- Joins the moving end of a drag chain to a carriage that runs to and fro across a cutting table.
- Datum: the top face and right-hand edge of the carriage plate, and the chain's centreline.
- The plate is 12 mm thick. Its edge has M5 threads 36 mm each side of the centreline, 6 mm below the top face.
- The chain's end piece must rest 33.5 mm above the top face. Its two 4.5 mm holes are 45 mm out from the edge, 20 mm each side of the centreline.
- A cover's opening round the bracket is 100 mm wide.
- Load: 50 N down at the chain's holes, with light pushes and pulls at every reversal.
- Quantity: 120 a year.

Two faces at right angles, one on the plate's edge and one under the chain, make this an angle with one fold. It is laser-cut from 4 mm S235.

The upright leg covers the plate's whole 12 mm edge and rises to the chain's seat at 33.5 mm. The flat leg runs 65 mm out, 20 mm past the chain's screws. The width of 96 mm gives the M5 holes 12 mm to each side and leaves 2 mm to the cover on both sides.

In bending, 50 N at 45 mm is 2.25 N m, or 9 MPa in a section of 96 × 4 mm. The thickness is there for stiffness, so that the chain's end doesn't nod at each reversal.

The screws sit only 6 mm above the lower edge, so they feel the load as a pull of about 2,250/6 = 375 N between them, which is little for two M5.

The model, in CadQuery:

```python
"""X chain bracket."""

import cadquery as cq

MOUNT_T = 12
BEAM_H = 150
BEAM_Z = 850
BEAM_TOP = BEAM_Z + BEAM_H
RAIL_15 = dict(w=15, h=15, waist=11, hole=4.5, head=7.5, sink=5.3, top=28, gap=4.3, wide=34, long=61.4, steel=39.4, bx=26, by=26, thread=4, deep=5)
PAD_T = 12
LAND_DEPTH = 0.5
PAD_TOP = BEAM_TOP + PAD_T
LAND_Z = PAD_TOP - LAND_DEPTH
CARRIAGE_Z = LAND_Z + RAIL_15["top"] + MOUNT_T  # top face of the carriage plate
CARRIAGE_W = 200
CHAIN_R = 100
CHAIN_SCREW = (45, 20)
X_CHAIN_MOVING = 190
X_TRAY_Z = 883
TRAY_T = 2
BRACKET_T = 4
X_BRACKET_W = 96
X_BRACKET_SCREW = 36
CLEAR = {3: 3.4, 4: 4.5, 5: 5.5, 6: 6.6, 8: 9}
BOTH = (-1, 1)

X_BRACKET_RISE = X_TRAY_Z + TRAY_T + 2 * CHAIN_R - CARRIAGE_Z

chain_end = X_CHAIN_MOVING - CHAIN_SCREW[0] - CARRIAGE_W / 2
bracket = (
    cq.Workplane("XZ")
    .moveTo(chain_end + 20, X_BRACKET_RISE)
    .lineTo(2 * BRACKET_T, X_BRACKET_RISE)
    .tangentArcPoint((0, X_BRACKET_RISE - 2 * BRACKET_T), relative=False)
    .lineTo(0, -MOUNT_T)
    .lineTo(BRACKET_T, -MOUNT_T)
    .lineTo(BRACKET_T, X_BRACKET_RISE - 2 * BRACKET_T)
    .tangentArcPoint((2 * BRACKET_T, X_BRACKET_RISE - BRACKET_T), relative=False)
    .lineTo(chain_end + 20, X_BRACKET_RISE - BRACKET_T)
    .close()
    .extrude(X_BRACKET_W / 2, both=True)
)
mount_holes = (
    cq.Workplane("YZ")
    .pushPoints([(s * X_BRACKET_SCREW, -MOUNT_T / 2) for s in BOTH])
    .circle(CLEAR[5] / 2)
    .extrude(BRACKET_T)
)
chain_holes = (
    cq.Workplane("XY", origin=(0, 0, X_BRACKET_RISE))
    .pushPoints([(chain_end, s * CHAIN_SCREW[1]) for s in BOTH])
    .circle(CLEAR[4] / 2)
    .extrude(-BRACKET_T)
)

result = bracket.cut(mount_holes).cut(chain_holes)
```
